Please design the live air-side end of an RF feedthrough. Zero is the end face of an alumina tube, 20 mm outside and 12 mm bore. A copper water tube of 6.35 mm runs out through it on the axis. Your part closes the gap between ceramic and tube, vacuum-tight, and passes about 26 A at 2 MHz from a forked strap into the tube. The fork fits an M14 x 1.5 stud and is clamped between two nuts, each 7 mm thick, at 6 N m. None of that torque may reach the ceramic. The joints are made at about 780 °C. Each source has two, so 80 a year.

Copper carries the current and brazes to the tube. On cooling from 780 °C, though, it shrinks about 0.15 mm more than alumina over 20 mm, enough to crack a stiff joint. So only a skirt 0.5 thick and 4 long grips the ceramic. Beyond the end face the wall stays thin, 0.9 for another 3 mm, so that it can give. A small step there stops the ceramic.

Next comes a 17 mm hexagon with 6 of usable length: a spanner on it takes the torque of the nuts. The M14 x 1.5 thread then has 20 mm for two nuts and the fork. At 6 N m the stud is pulled with about 2.1 kN, or 26 MPa over its 83 mm² core, close to soft copper's yield.

The through bore is 6.45, a brazing gap for the tube, and ends in an 8.5 mm nose. The part is turned from bar and the flats are milled.

The model, in build123d:

```python
"""RF terminal."""

from build123d import *

TUBE_D = 6.35
RF_CERAMIC_D = 20
SKIRT_T, SKIRT_LAP, SKIRT_FREE, SKIRT_BORE = 0.5, 4, 3, 19.3  # only this thin skirt of the terminal grips the ceramic
TERMINAL_HEX_AT, TERMINAL_HEX_AF, TERMINAL_HEX_L = 5, 17, 6  # held while the nuts are tightened
TERMINAL_D = 14
TERMINAL_L, TERMINAL_NOSE_D, TERMINAL_NOSE_L = 34, 8.5, 3
BRAZE_GAP = 0.1  # on the diameter


def ring(outside, bore, height):
    with BuildPart() as blank:
        with BuildSketch():
            Circle(outside / 2)
            Circle(bore / 2, mode=Mode.SUBTRACT)
        extrude(amount=height)
    return blank.part


def rod(diameter, height):
    with BuildPart() as blank:
        with BuildSketch():
            Circle(diameter / 2)
        extrude(amount=height)
    return blank.part


def hexagon(across_flats, height):
    with BuildPart() as blank:
        with BuildSketch():
            RegularPolygon(across_flats / 2, 6, major_radius=False)
        extrude(amount=height)
    return blank.part


SKIRT_D = RF_CERAMIC_D + BRAZE_GAP + 2 * SKIRT_T

with BuildPart() as terminal:
    add(rod(SKIRT_D, TERMINAL_HEX_AT))
    add(ring(SKIRT_D, RF_CERAMIC_D + BRAZE_GAP, -SKIRT_LAP))
    add(hexagon(TERMINAL_HEX_AF, TERMINAL_HEX_AT + TERMINAL_HEX_L))
    add(rod(TERMINAL_D, TERMINAL_L - TERMINAL_NOSE_L))  # M14 x 1.5
    add(rod(TERMINAL_NOSE_D, TERMINAL_L))
    Hole(SKIRT_BORE / 2, SKIRT_FREE)
    Hole((TUBE_D + BRAZE_GAP) / 2)

result = terminal.part
```
